In a drone's pod this board carries the battery sled, above the camera. x forward, y from the centre line.

- It lies on four M3 pillars at x 61 and -99.5, y ±43.5.
- Below it, a 3 mm cross frame at x -74 to -71 has 14 mm tabs at y 2 and 30. Side webs, outer faces at y ±48, have 14 mm tabs at x -34 and -6.
- Above it, 3 mm guide rails stand over those webs, with 20 mm tabs at x -60 and 20.
- The camera, 67 mm wide, its rear end at x -61, must lift up through the board and leave forward.
- A circuit board, 42 x 96, sits on six M2 bolts at x -108.5 and -143.5, y 0 and ±44.5.
- When the parachute opens, the packs push forward with 181 N.
- Keep it light. 60 a year.

The camera has to come up and out forward, so the shelf cannot be a closed board. I cut a bay 71 mm wide from x -64 to the front edge, which leaves 2 mm on each side of the camera and two arms 12.5 mm wide. The arms would be limp alone, but webs support them from below and rails stiffen them from above.

The 181 N goes into the webs through four tabs, 45 N each. On 3 x 3 mm of contact that is 5 MPa, fine for 3 mm plywood. Webs and rails share the same edge line, so their notches stand apart along it and never meet.

The rear part runs across the full width to join the arms and carry the circuit board on 2.4 mm holes. Two openings there, 24 x 70 and 14 x 60 mm, save weight. The outline is 214 x 96 mm with 4 mm corners, cut by laser in one pass with all slots 0.2 mm over their tabs.

CAD program (OpenSCAD, mm):

```openscad
// Shelf. Carries the sled and the servo board; the camera leaves between its arms

$fn = 96;

PLY = 3;
TRAY_X = [-148, 66];
TRAY_W = 96;
PILLARS = [for (x = [61, -99.5], s = [1, -1]) [x, s * 43.5]];
RAIL_TABS_X = [-60, 20];
RAIL_TAB_L = 20;
SHELF_WINDOW_X = -64;
SHELF_WINDOW_W = 71;
POD_FRAME_X = -74;
FRAME_TABS_Y = [2, 30];
FRAME_TAB_W = 14;
SHELF_TABS_X = [-34, -6];
SIDE_TAB_L = 14;
BOARD_X = -126;
BOARD_HOLES = [35, 44.5];

module rounded_rectangle(length, width, r) {
    offset(r = r)
        square([length - 2 * r, width - 2 * r], center = true);
}

// Notches in both long edges, for tabs of the given length.
module edge_notches(tabs_x, length) {
    for (x = tabs_x, s = [1, -1])
        translate([x, s * TRAY_W / 2])
            square([length + 0.2, 2 * PLY], center = true);
}

// The shelf's outline, with the pillars' holes, the slots for the frame's tabs,
// and notches at tabs_x for those of the side webs.
module deck_board(tabs_x) {
    difference() {
        translate([(TRAY_X[0] + TRAY_X[1]) / 2, 0])
            rounded_rectangle(TRAY_X[1] - TRAY_X[0], TRAY_W, 4);
        for (p = PILLARS)
            translate(p)
                circle(r = 1.7);
        for (y = FRAME_TABS_Y)
            translate([POD_FRAME_X + PLY / 2, y])
                square([PLY + 0.2, FRAME_TAB_W + 0.2], center = true);
        edge_notches(tabs_x, SIDE_TAB_L);
    }
}

module board_holes() {
    for (i = [1, -1], k = [1, 0, -1])
        translate([BOARD_X + i * BOARD_HOLES[0] / 2, k * BOARD_HOLES[1]])
            circle(r = 1.2);
}

module shelf() {
    linear_extrude(height = PLY)
        difference() {
            deck_board(SHELF_TABS_X);
            board_holes();
            // window, open at the front
            translate([SHELF_WINDOW_X + 200 / 2, 0])
                rounded_rectangle(200, SHELF_WINDOW_W, 2);
            edge_notches(RAIL_TABS_X, RAIL_TAB_L);
            // lightening
            for (c = [[BOARD_X, 24, 70], [-88, 14, 60]])
                translate([c[0], 0])
                    rounded_rectangle(c[1], c[2], 5);
        }
}

shelf();
```
